Inside the tool joint of a small robot, the thin steel cup of a strain wave gear has to be pressed onto the output hub. The same part holds the end bearing of the gear's input shaft. Distances are from the inner face of the cup's boss, positive into the cup.

- Boss: Ø27.2, 3.6 thick, bore 11, six 3.4 mm holes on Ø19.
- Behind it, a diamond-coated friction shim, 0.2 mm thick, and then the hub, with M3 threads to match and a recess Ø11, 1.5 deep. Cup and hub must share one centre.
- Bearing 6 × 13 × 5, from 1 to 6; its inner ring turns at 3,000 rpm and must rub on nothing.
- The wave generator's hub ends at 13.2, and screw heads must stay below it.
- 34 N m at peak passes from cup to hub.
- Quantity: 300 a year.

Clamping, centring and holding a bearing all happen on one axis, so one turned piece does all three. It is made from 42CrMo4 bar, because the screws' load goes through thin sections.

The plate is Ø27, just inside the boss's edge, and 6 mm thick. The bearing's seat is 5 mm deep in it and 0.01 mm under size to grip the outer ring. A Ø9 relief, 0.8 mm deeper, keeps the inner ring and the shaft's end off the floor.

The six 3.4 mm holes leave 1.3 mm to the seat and 2.3 mm to the edge. Socket heads 3 mm high then end 4.2 mm short of the generator's hub.

On the other side a spigot 0.02 mm under Ø11 goes through the boss and 1.2 mm beyond, about 1 mm into the hub's recess. It centres cup and hub on each other, and the screws only have to press. Six of class 12.9 press with about 4 kN each. On Ø19 that carries 34 N m at a friction of 0.15, which bare steel barely gives and the shim's diamond coat well exceeds.

CAD program (CadQuery, mm):

```python
"""Cup clamp. z = 0 is the plate's face inside the cup; z runs toward the hub, and the boss's inner face is at z = 6."""

import cadquery as cq

CLEARANCE = {3: 3.4}
EDGE = 0.3
SLIP = 0.02  # play of a spigot or hub, taken off the shaft; where a bought dowel needs it, it is added to the slot or hole
GRIP = 0.01  # interference of a dowel or a bearing's outer ring, taken off its hole; each also stands on a shoulder or floor

# Strain wave component set, size 17
BOSS_H = 3.6
BOSS_BORE = 11
BOSS_CIRCLE = 19
BOSS_COUNT = 6
BOSS_SCREW = 3

SMALL_SEAT = 13 - GRIP
CLAMP_T = 6

plate_r = 27 / 2
spigot_r = (BOSS_BORE - SLIP) / 2
seat_r = SMALL_SEAT / 2
relief_r = 9 / 2
top = CLAMP_T + BOSS_H + 1.2

# Half section (r, z): plate and spigot outside, bearing seat and relief inside
clamp = (
    cq.Workplane("XZ")
    .polyline([
        (plate_r - EDGE, 0),
        (plate_r, EDGE),
        (plate_r, CLAMP_T - EDGE),
        (plate_r - EDGE, CLAMP_T),
        (spigot_r, CLAMP_T),
        (spigot_r, top - EDGE),
        (spigot_r - EDGE, top),
        (0, top),
        (0, 5.8),
        (relief_r, 5.8),
        (relief_r, 5 + EDGE),
        (relief_r + EDGE, 5),
        (seat_r, 5),
        (seat_r, EDGE),
        (seat_r + EDGE, 0),
    ])
    .close()
    .revolve(360, (0, 0, 0), (0, 1, 0))
)

# Clearance holes for the cup's screws
clamp_holes = (
    cq.Workplane("XY", origin=(0, 0, -1))
    .polarArray(BOSS_CIRCLE / 2, 0, 360, BOSS_COUNT)
    .circle(CLEARANCE[BOSS_SCREW] / 2)
    .extrude(CLAMP_T + 2)
)

result = clamp.cut(clamp_holes)
```
